Design the gear on a motor's rear shaft that drives two counting gears and carries a magnet for an angle sensor. Measure from the shaft's shoulder.

1. Shaft: 4 mm with a flat 1.5 from its axis, 3.5 long.
2. Counting gears: 17 and 19 teeth, module 0.5, 20°, teeth from 0 to 3, at 8.85 and 9.35 from the axis. They must turn at 18/17 and 18/19 of the motor's speed.
3. Magnet: 3 × 1.5 mm, ground within 0.02 either way, on the axis and 0.75 from the sensor, whose face is at 6.75. It must not turn in the gear.
4. A steel lid with a 5.8 hole lies from 5.5 to 7.5.
5. Up to 4,200 rpm at 55 °C, friction load only.
6. 3,000 a year.

The ratios call for 18 teeth. They carry almost nothing, so moulded acetal will do, and it runs quietly against the other gears. The teeth are 3 mm wide, 10 mm over the tips, and thinned by 0.04 for backlash.

A D-shaped bore, 3.92 in diameter, is pressed onto the 4 mm shaft; the flat fixes the angle. The bore is 3.7 deep, a little more than the shaft, so the gear seats on the shoulder.

Above the teeth a 6.6 collar ends 0.75 below the lid. A 5 mm hub reaches into the lid's hole with 0.4 clearance a side and ends at 6, which puts the magnet 0.75 from the sensor.

The magnet is held by its pocket alone: 2.9 in diameter, moulded within 0.035 either way. With the magnet's own 0.02, at least 0.045 of interference remains. That tolerance is tight for acetal and has to be measured.

The model, in build123d:

```python
"""Encoder pinion."""

import math
from build123d import *

PLASTIC_GRIP = 0.08  # what comes off a moulded bore that is pressed on
TAIL_D = 4
TAIL_FLAT = 1.5
MODULE = 0.5
PRESSURE_ANGLE = 20
BACKLASH = 0.04
PINION_TEETH = 18
GEAR_Z, GEAR_FACE, GEAR_BORE, GEAR_BORE_L = 2.5, 3, 2.15, 3.7
GEAR_COLLAR_D, GEAR_HUB_D, GEAR_HUB_R, GEAR_END_PLAY, PINION_END_PLAY = 6.6, 5, 0.3, 0.25, 0.75
HOUSING_L = 8
SHIELD_T = 2
FILM_T = 0.25
SENSOR_H, SENSOR_GAP, TARGET_D, TARGET_T = 1, 0.75, 3, 1.5
POCKET_GRIP = 0.1
BOARD_Z = HOUSING_L + SHIELD_T + FILM_T
GEAR_L = BOARD_Z - SENSOR_H - SENSOR_GAP - GEAR_Z
UP = (Align.CENTER, Align.CENTER, Align.MIN)


def rims(piece, *places):
    """The round edges about the axis at the places (diameter, z)."""
    circles = piece.edges().filter_by(GeomType.CIRCLE)
    return [e for e in circles for d, z in places if abs(2 * e.radius - d) < 1e-3 and (e.arc_center - Vector(0, 0, z)).length < 1e-3]


def gear_outline(teeth):
    """Involute teeth, the first one on +X."""
    pitch_r, pressure = MODULE * teeth / 2, math.radians(PRESSURE_ANGLE)
    base, root, tip = pitch_r * math.cos(pressure), pitch_r - 1.25 * MODULE, pitch_r + MODULE
    involute = lambda a: math.tan(a) - a
    half = lambda r: (math.pi * MODULE / 2 - BACKLASH) / (2 * pitch_r) + involute(pressure) - involute(math.acos(min(base / r, 1)))
    polar = lambda r, a: (r * math.cos(a), r * math.sin(a))
    radii, step = [root] + [base + (tip - base) * k / 3 for k in range(4)], 2 * math.pi / teeth
    with BuildSketch() as outline:
        with BuildLine():
            for middle in (k * step for k in range(teeth)):
                rise, fall = ([polar(r, middle + side * half(r)) for r in radii] for side in (-1, 1))
                Spline(rise)
                ThreePointArc(rise[-1], polar(tip, middle), fall[-1])
                Spline(fall[::-1])
                ThreePointArc(fall[0], polar(root, middle + step / 2), polar(root, middle + step - half(root)))
        make_face()
        fillet([v for v in outline.vertices() if math.hypot(v.X, v.Y) < root + 0.01], 0.38 * MODULE)
    return outline.sketch


teeth = PINION_TEETH
driving = True

collar, pocket = HOUSING_L - GEAR_Z - (PINION_END_PLAY if driving else GEAR_END_PLAY), TARGET_D - POCKET_GRIP
with BuildPart() as gear:
    extrude(gear_outline(teeth), GEAR_FACE, dir=(0, 0, 1))
    Cylinder(GEAR_COLLAR_D / 2, collar, align=UP)
    Cylinder(GEAR_HUB_D / 2, GEAR_L, align=UP)
    with BuildSketch():
        if driving:  # D bore for the motor's rear shaft
            Circle((TAIL_D - PLASTIC_GRIP) / 2)
            with Locations((TAIL_FLAT, 0)):
                Rectangle(TAIL_D, TAIL_D, align=(Align.MIN, Align.CENTER), mode=Mode.SUBTRACT)
        else:
            Circle(GEAR_BORE / 2)
    extrude(amount=GEAR_BORE_L, mode=Mode.SUBTRACT)
    fillet(rims(gear, (GEAR_COLLAR_D, GEAR_FACE)), GEAR_HUB_R)
    with Locations((0, 0, GEAR_L)):
        Hole(pocket / 2, TARGET_T)
    chamfer(rims(gear, (pocket, GEAR_L)), 0.2)

result = gear.part
```
